This is the printed face of a laboratory instrument's control panel, pressed by gloved fingers and wiped with ethanol. 1,000 a year.

Datum: middle of the panel's back edge, x right, y to the back, z off the panel, in mm. The part lies on a clear film 0.2 thick, which is cut out in a slot 16 wide over each group of three keys. Raised rims stand 216 apart at y −4. The flat ends at y −109 in a bowed nose with corners of about 58.

Key stems, 3.5 across, end at z 0.5 and travel 0.25. They stand at y −74, x −75.5, −57, −38.5, 25, 43.5 and 62, in 16 mm panel holes. The user must find them by touch, and they must not be held down at rest.

Display modules: 50.3 × 19 at (−57, −34), 30.2 × 10 at (−68, −51), 25 × 19 at (43, −34). Hide their edges. Lamps: x −87.5 and 24.5, y −26 and −32. A switch body 11.3 × 29.7 passes at (−3.5, −63) under a 14 × 35 bezel.

Polyester film, 0.3 mm thick, bends over the keys and bears ethanol. The keys are embossed hot over a plate, then the outline and windows are routed.

Each key is a shallow dome, 13 mm at its foot and 11 mm on top, raised 0.5 mm. Its inside then lies 0.2 + 0.5 = 0.7 mm above the panel, 0.2 mm clear of the stem, so no key is held down. A flat ring 1.5 mm wide is left inside the 16 mm hole to flex.

The windows are 49.5 × 16, 29 × 9 and 24.5 × 16 mm, each smaller than its module, with 1.1 mm corners for the cutter. The lamps get 3 mm holes. The switch slot, 11.6 × 32 mm, disappears under the bezel. At 215 mm wide, the back edge clears the rims by about 0.5 mm a side.

The part in build123d (millimetres):

```python
"""Overlay. Here z = 0 is its underside, which lies on the film, 0.2 above the panel."""

import math
from build123d import *

SIDE_TAPER, CORNER_R, NOSE_R = 2, 58, 320
OVERLAY_T, OVERLAY_BACK, OVERLAY_FRONT, OVERLAY_W = 0.3, -4, -108, 215
KEY_PITCH, KEY_D = 18.5, 12
KEY_RISE = 0.5
KEYS = [(x + k * KEY_PITCH, -74) for x in (-75.5, 25) for k in range(3)]
LAMPS, LAMP_D = [(x, y) for x in (-87.5, 24.5) for y in (-26, -32)], 3
DISPLAYS = {"actual": ((-57, -34), (50.3, 19), (49.5, 16), 4),  # place, module, window, digits
            "set": ((-68, -51), (30.2, 10), (29, 9), 4),
            "timer": ((43, -34), (25, 19), (24.5, 16), 2)}
CUTTER_R = 1.1
ROCKER_AT = (-3.5, -63)
ROCKER_HOLE = (11.6, 30)
ROCKER_SLOT = (ROCKER_HOLE[0], ROCKER_HOLE[1] + 2)  # in the overlay, under the bezel
ABOVE = (Align.CENTER, Align.CENTER, Align.MIN)
CUT = Mode.SUBTRACT


def tan(degrees):
    return math.tan(math.radians(degrees))


def nosed(width, back, front, corner_r, nose_r):
    """The overlay's outline: sides that close in a little, round corners and a bowed nose."""
    side = width / 2 - (back - front) * tan(SIDE_TAPER)
    bow = nose_r - math.sqrt(nose_r**2 - side**2)
    side += bow * tan(SIDE_TAPER)
    with BuildSketch() as plan:
        with BuildLine():
            Polyline((-side, front + bow), (-width / 2, back), (width / 2, back), (side, front + bow))
            ThreePointArc((side, front + bow), (0, front), (-side, front + bow))
        make_face()
        fillet(plan.vertices().group_by(Axis.Y)[0], corner_r)
    return plan.sketch


def panel_outline():
    with BuildSketch() as plan:
        add(nosed(OVERLAY_W, OVERLAY_BACK, OVERLAY_FRONT, CORNER_R - 3, NOSE_R - 15))
        fillet(plan.vertices().group_by(Axis.Y)[-1], 1)
        with Locations(ROCKER_AT):
            RectangleRounded(*ROCKER_SLOT, CUTTER_R, mode=CUT)
    return plan.sketch


def overlay_blank():
    with BuildSketch() as blank:
        add(panel_outline())
        with Locations(*LAMPS):
            Circle(LAMP_D / 2, mode=CUT)
        for at, _, window, _ in DISPLAYS.values():
            with Locations(at):
                RectangleRounded(*window, CUTTER_R, mode=CUT)
    return blank.sketch


def key_domes():  # the keys are embossed to be found by touch
    with BuildPart() as domes, Locations(*KEYS):
        Cone(KEY_D / 2 + 0.5, KEY_D / 2 - 0.5, KEY_RISE, align=ABOVE)
    return domes.part


with BuildPart() as overlay:
    extrude(overlay_blank(), OVERLAY_T, dir=(0, 0, 1))
    add(Pos(0, 0, OVERLAY_T) * key_domes())
    add(key_domes(), mode=CUT)

result = overlay.part
```
